- The link between a roll servo and the tool mount of a small robot gripper.
- Positions are from the roll axis, with the tool upright.
- Servo output: 21-tooth spline, one tooth pointing straight down at mid-travel, 4.8 mm over crests, 4.4 mm at roots, teeth 2.7 mm long and ending in a shoulder. A disc clamps the plate against that shoulder from the front; a recess in the disc gives the spline's tip 0.6 mm of room beyond the plate's face.
- Tool mount: the end of a bar, 24 mm wide and 8 mm high, its middle 8 mm below the axis. Two M4 × 8 screws go into it, 8 mm either side of centre, and may enter no more than 5.9 mm.
- Loads: 0.05 N m of bending from tool and object, 0.12 N m if the wrist stalls against something; 0.147 N m of roll torque.
- Clear, so that pupils see the drive. Indoors, with knocks. 1,000 a year.

Sheet of 2.3 mm settles two things. The spline's tip stands 0.4 mm proud, inside the disc's 0.6 mm recess, and the M4 × 8 screws enter the bar by 5.7 mm, inside the limit. The plate is clear acrylic, laser-cut, with the spline broached through a pilot hole.

The foot matches the bar's end, 24 × 8 mm. A lobe 10 mm wide rises from it to the spline, with 3 mm radii where they meet, since acrylic cracks from sharp inner corners.

The weakest section runs through the spline, where 5.2 mm of width is left. Normal load gives 49 / (5.2 × 2.3² / 6) = 11 MPa there, and a stalled wrist about 26 MPa, against a strength near 70. That covers the servos' own forces. A hard knock can exceed it, so this plate is the likely first piece to break.

The model, in FreeCAD:

```python
"""Horn plate."""

import FreeCAD as App
import Part
from FreeCAD import Vector
from math import cos, radians, sin

GRID = 8
M4_HOLE = 4.2
THIN = 2.3
HORN_LOBE_R = 5
HORN_NECK_R = 3
HORN_CORNER_R = 1
BEAM_W = 24
BEAM_H = 8
SPLINE_D = 4.8  # micro servo spline, 21 teeth
SPLINE_ROOT_D = 4.4
SPLINE_TEETH = 21
SPLINE_LAND = 0.25  # of the pitch, at crest and root
SPLINE_PRESS = 0.01  # a push fit; the teeth carry the torque
PALM_Z = BEAM_H / 2 - GRID


def polar(radius, angle, centre=(0, 0)):
    return Vector(centre[0] + radius * cos(radians(angle)), centre[1] + radius * sin(radians(angle)), 0)


def spline_points(first, tight=0.0):
    """The corners of the servo's spline, with a tooth at the angle `first`."""
    step, land = 360 / SPLINE_TEETH, SPLINE_LAND / 2
    tooth = [(SPLINE_ROOT_D, land - 0.5), (SPLINE_D, -land), (SPLINE_D, land), (SPLINE_ROOT_D, 0.5 - land)]
    return [polar((diameter - tight) / 2, first + (k + part) * step) for k in range(SPLINE_TEETH) for diameter, part in tooth]


HORN_PLATE_SPLINE = spline_points(-90, SPLINE_PRESS)

corner_x = BEAM_W / 2 - HORN_CORNER_R
corner_low = PALM_Z - BEAM_H + HORN_CORNER_R
corner_high = PALM_Z - HORN_CORNER_R
neck_x = HORN_LOBE_R + HORN_NECK_R
neck_y = PALM_Z + HORN_NECK_R

# The outline's arcs, counterclockwise: centre, radius, start and end angle
arcs = [
    ((-corner_x, corner_low), HORN_CORNER_R, 180, 270),
    ((corner_x, corner_low), HORN_CORNER_R, 270, 360),
    ((corner_x, corner_high), HORN_CORNER_R, 0, 90),
    ((neck_x, neck_y), HORN_NECK_R, 270, 180),
    ((0, 0), HORN_LOBE_R, 0, 180),
    ((-neck_x, neck_y), HORN_NECK_R, 0, -90),
    ((-corner_x, corner_high), HORN_CORNER_R, 90, 180),
]

edges = []
for i, (centre, radius, start, end) in enumerate(arcs):
    points = [polar(radius, angle, centre) for angle in (start, (start + end) / 2, end)]
    edges.append(Part.Arc(*points).toShape())
    next_centre, next_radius, next_start, _ = arcs[(i + 1) % len(arcs)]
    edges.append(Part.LineSegment(points[-1], polar(next_radius, next_start, next_centre)).toShape())

outline = Part.Face(Part.Wire(edges))
plate = outline.extrude(Vector(0, 0, THIN))

for x in (-GRID, GRID):
    plate = plate.cut(Part.makeCylinder(M4_HOLE / 2, THIN + 2, Vector(x, -GRID, -1)))

spline = Part.Face(Part.makePolygon(HORN_PLATE_SPLINE + HORN_PLATE_SPLINE[:1]))
spline.translate(Vector(0, 0, -1))
plate = plate.cut(spline.extrude(Vector(0, 0, THIN + 2)))

result = plate
Part.show(result)
```
